The last gear of a small drive also carries the wheel: a 9-tooth pinion (module 0.6, shift 0.6) on an axis 11.25 mm away, spanning 8.5 to 12.2 mm above the gearbox's inner face, must turn it three times slower. Another gear turns below it up to 8.7; its outer bearing is a 6 mm bore from 11.2 to 14.6 in a boss 8.6 mm across, and its inner end is borne by a 2 mm steel axle from 1 to 17, knurled to 2.15 mm. Wheels push on against a shoulder at 15, on a 5.4 mm shaft with flats 3.7 mm apart, 8.7 mm long, and load it with 5 N at 32 mm and 5 N sideways at 33.5 mm radius; torque is 0.078 N m rated and 0.15 peak at up to about 110 rpm, greased, and 12,000 are needed a year.

Gear, journal and wheel shaft in one moulding save a joint that would have to carry the full torque. Acetal slides well in a greased plastic bore and keeps its size.

Three to one on 9 teeth gives 27 teeth, 2.9 mm wide. Peak load is 0.15 N m on 8.1 mm, or 18.5 N.

The bearing boss takes axial room, so the gear has a recess 11.6 mm wide and 1 mm deep around the 5.85 mm journal. A pad in it runs on the bearing's end and takes the wheel's outward pull.

The axle is pressed into a 1.95 mm bore and reaches 2 mm past the shoulder. There 5 N × 17 mm and 5 N × 33.5 mm together bend the flatted section at about 25 MPa. A slimmer core continues to 2 mm from the tip, to keep the walls even.

The gate is on the shaft's free tip, where nothing runs.

The model, in CadQuery:

```python
"""Output gear. Gear and wheel shaft in one. It turns in the outer shell, and by its pressed-in axle in the inner shell.

Z = 0 is the part's inner end, 8.8 above the gearbox's inner face, and Z points out to the wheel. The constants that end in _Z or _Z0 are heights above the gearbox's inner face.
"""

import math
import cadquery as cq

DRAFT = 0.6  # degrees, on the flatted shaft; teeth, recess, pad, journal and the axle's bore have none
LEAD_IN = 0.3
PIN_D = 2
AXLE_L = 16
AXLE_Z0 = 1
PRESS_BORE = 1.95
THRUST_D = 4.4
END_PLAY = 0.1
BEARING_BORE = 6
BEARING_D = 8.6
BEARING_Z = 11.2
PRESSURE_ANGLE = 20
BACKLASH, ROOT_ROUND = 0.2, 0.25  # in modules
OUTPUT_TEETH = (0.6, 27, 0.35, 1.15, 1.25)  # module, count, shift, addendum, dedendum
OUTPUT_Z, OUTPUT_H, OUTPUT_HUB = 8.8, 2.9, 0.2
OUTPUT_RECESS = (11.6, 1)  # diameter and depth; the bearing reaches into it
SHAFT_CORE = (1.6, 1.2, 2)  # diameter at both ends, and the wall left at the tip
JOURNAL_PLAY, SHOULDER_Z = 0.15, 15  # the hub stops on the journal's shoulder
SHAFT_D, SHAFT_AF, SHAFT_L = 5.4, 3.7, 8.7  # the two-flat shaft of hobby wheels


def polar(radius, angle):
    return radius * math.cos(angle), radius * math.sin(angle)


def two_flats(diameter, across, z=0.0):
    """A circle with two flats that face X: the section of the wheel shaft."""
    r, x = diameter / 2, across / 2
    y = math.sqrt(r**2 - x**2)
    return (
        cq.Workplane("XY", origin=(0, 0, z))
        .moveTo(x, -y)
        .lineTo(x, y)
        .threePointArc((0, r), (-x, y))
        .lineTo(-x, -y)
        .threePointArc((0, -r), (x, -y))
        .close()
    )


def gear_outline(teeth, z):
    """Involute teeth; the first stands on +X."""
    module, count, shift, addendum, dedendum = teeth
    alpha, pitch_r = math.radians(PRESSURE_ANGLE), module * count / 2
    base_r = pitch_r * math.cos(alpha)
    tip_r = module * (count / 2 + shift + addendum)
    root_r = module * (count / 2 + shift - dedendum)

    def half_angle(r):
        roll = math.acos(min(base_r / r, 1))
        return (math.pi / 2 + 2 * shift * math.tan(alpha) - BACKLASH / 2) / count + math.tan(alpha) - alpha - math.tan(roll) + roll

    foot_r = root_r + ROOT_ROUND * module
    radii = [foot_r + (tip_r - foot_r) * k / 5 for k in range(6)]
    step = 2 * math.pi / count
    outline = cq.Workplane("XY", origin=(0, 0, z)).moveTo(*polar(foot_r, -half_angle(foot_r)))
    for k in range(count):
        mid = k * step
        rising, falling = ([polar(r, mid + side * half_angle(r)) for r in radii] for side in (-1, 1))
        outline = (
            outline.spline(rising[1:], includeCurrent=True)
            .threePointArc(polar(tip_r, mid), falling[-1])
            .spline(falling[-2::-1], includeCurrent=True)
            .threePointArc(polar(root_r, mid + step / 2), polar(foot_r, mid + step - half_angle(foot_r)))
        )
    return outline.close()


face, shoulder = OUTPUT_HUB + OUTPUT_H, SHOULDER_Z - OUTPUT_Z
floor = face - OUTPUT_RECESS[1]
gear = (
    gear_outline(OUTPUT_TEETH, OUTPUT_HUB)
    .extrude(OUTPUT_H)
    .faces(">Z")
    .workplane()
    .hole(*OUTPUT_RECESS)
    .union(cq.Workplane("XY").circle(THRUST_D / 2).extrude(OUTPUT_HUB))
)
# A pad on the recess' floor runs on the bearing's end, and takes the wheel's outward pull
pad = cq.Workplane("XY", origin=(0, 0, floor)).circle(BEARING_D / 2).extrude(BEARING_Z - END_PLAY - OUTPUT_Z - floor)
journal = cq.Workplane("XY", origin=(0, 0, floor)).circle((BEARING_BORE - JOURNAL_PLAY) / 2).extrude(shoulder - floor)
shaft = two_flats(SHAFT_D, SHAFT_AF, shoulder).extrude(SHAFT_L, taper=DRAFT).faces(">Z").edges().chamfer(LEAD_IN)
gear = gear.union(pad).union(journal).union(shaft)
# The axle's bore, and a slimmer core beyond it
result = (
    gear.cut(cq.Workplane("XY").circle(PRESS_BORE / 2).extrude(AXLE_Z0 + AXLE_L - OUTPUT_Z))
    .cut(cq.Solid.makeCone(PIN_D / 2 + LEAD_IN, PIN_D / 2 - LEAD_IN, 2 * LEAD_IN))
    .cut(cq.Solid.makeCone(SHAFT_CORE[0] / 2, SHAFT_CORE[1] / 2, shoulder + SHAFT_L - SHAFT_CORE[2]))
)
```
